Links a servo's output gear to the potentiometer that reads its angle. Any play here shows up as wandering steering. Heights are from this part's lower end.

- Gear side: a hexagonal socket in steel, 5 mm across flats, 3 mm deep, one corner cut off 2.2 mm from the axis; the socket's roof is open over 4.2 mm
- Potentiometer side: a 3 mm brass shaft with a flat that leaves 2.3 mm, from −0.7 to 3.3
- The gear is lowered blind onto the shaft, so the part must find its way on without straining the potentiometer. The shaft's flat is turned beforehand to face a quarter turn clockwise from the cut corner, seen from above
- Turns 95° each way; only the potentiometer's friction to carry
- One in each servo, 20,000 a year

It has to grip without play, yet slip on with little force. Acetal is springy and slippery enough for that, and it moulds in one shot around a flatted core pin.

The outside is the socket's hexagon, 0.05 mm larger across flats for a light press, with the same corner cut off. With its mouth down it can go in only one way, so the sensor's zero cannot end up a sixth of a turn out. It is 3 mm long and fills the socket.

The bore is moulded at 3.06 mm with its flat 0.79 mm from the axis, so from flat to far side it measures 2.32 mm, 0.02 mm more than the shaft. The press into the socket then closes the bore by about 0.05 mm across the round, and by about 0.04 mm from flat to far side. At 3.01 mm it is still just free on the round of the shaft, but the flat is tight by about 0.02 mm. A relief 1.6 mm wide leaves just two lands of about 0.5 mm to press on it, and they take up the play.

A flat only 0.04 mm further in, at 0.75 mm from the axis, would push too hard. It would be tight by 0.06 mm, which over 2.8 mm of acetal is 2.2%, or about 60 MPa; on 2.4 mm² of land that makes some 140 N, and with a friction of 0.2 on both sides the potentiometer would take a push of about 60 N. At 0.79 mm the grip is 0.02 mm and the push about 20 N. Mouldings and shafts can scatter by as much, so the first mouldings must be tried on the shafts that measure least across the flat. If any is loose, the core pin's flat can be ground down, at about 10 N more push for each 0.01 mm.

A conical mouth, 3.4 mm wide, catches the shaft as the gear comes down. The upper edges are chamfered 0.2 mm.

The part in CadQuery (millimetres):

```python
"""Coupler. Only two narrow lands grip the potentiometer's flat, to keep the push on the potentiometer low and take up the play"""

import math

import cadquery as cq

GEAR_CHAMFER = 0.2
SOCKET_AF = 5
SOCKET_KEY = 2.2
COUPLER_L, COUPLER_PRESS, COUPLER_PLAY, COUPLER_RELIEF = 3, 0.05, 0.06, (1.6, 0.3)
FLAT_PRESS = 0.01  # small, as the press into the socket also closes the bore on the shaft's flat
POT_SHAFT_D = 3
POT_FLAT = 2.3


def keyed_hexagon(length, out=0):
    """The coupler's socket in the gear, moved outward; the corner that is cut off points to -x."""
    corner = (
        cq.Workplane("XY", origin=(-SOCKET_KEY - out - SOCKET_AF, 0, 0))
        .box(SOCKET_AF, 2 * SOCKET_AF, length, centered=(False, True, False))
    )
    return (
        cq.Workplane("XY")
        .polygon(6, (SOCKET_AF + 2 * out) / math.cos(math.pi / 6))
        .extrude(length)
        .cut(corner)
    )


def d_section(d, flat, length):
    """A circle with a flat at that distance from its centre."""
    beyond_flat = (
        cq.Workplane("XY", origin=(0, flat, 0))
        .box(d, d, length, centered=(True, False, False))
    )
    return cq.Workplane("XY").circle(d / 2).extrude(length).cut(beyond_flat)


flat = POT_FLAT - POT_SHAFT_D / 2 - FLAT_PRESS
relief = cq.Workplane("XY").box(
    COUPLER_RELIEF[0], flat + COUPLER_RELIEF[1], COUPLER_L, centered=(True, False, False)
)
bore = d_section(POT_SHAFT_D + COUPLER_PLAY, flat, COUPLER_L).union(relief)
lead_in = cq.Workplane(
    obj=cq.Solid.makeCone(POT_SHAFT_D / 2 + GEAR_CHAMFER, POT_SHAFT_D / 2 - 0.8, 1)
)

coupler = (
    keyed_hexagon(COUPLER_L, COUPLER_PRESS / 2)
    .faces(">Z")
    .edges()
    .chamfer(GEAR_CHAMFER)
    .cut(bore)
    .cut(lead_in)
)

result = coupler
```
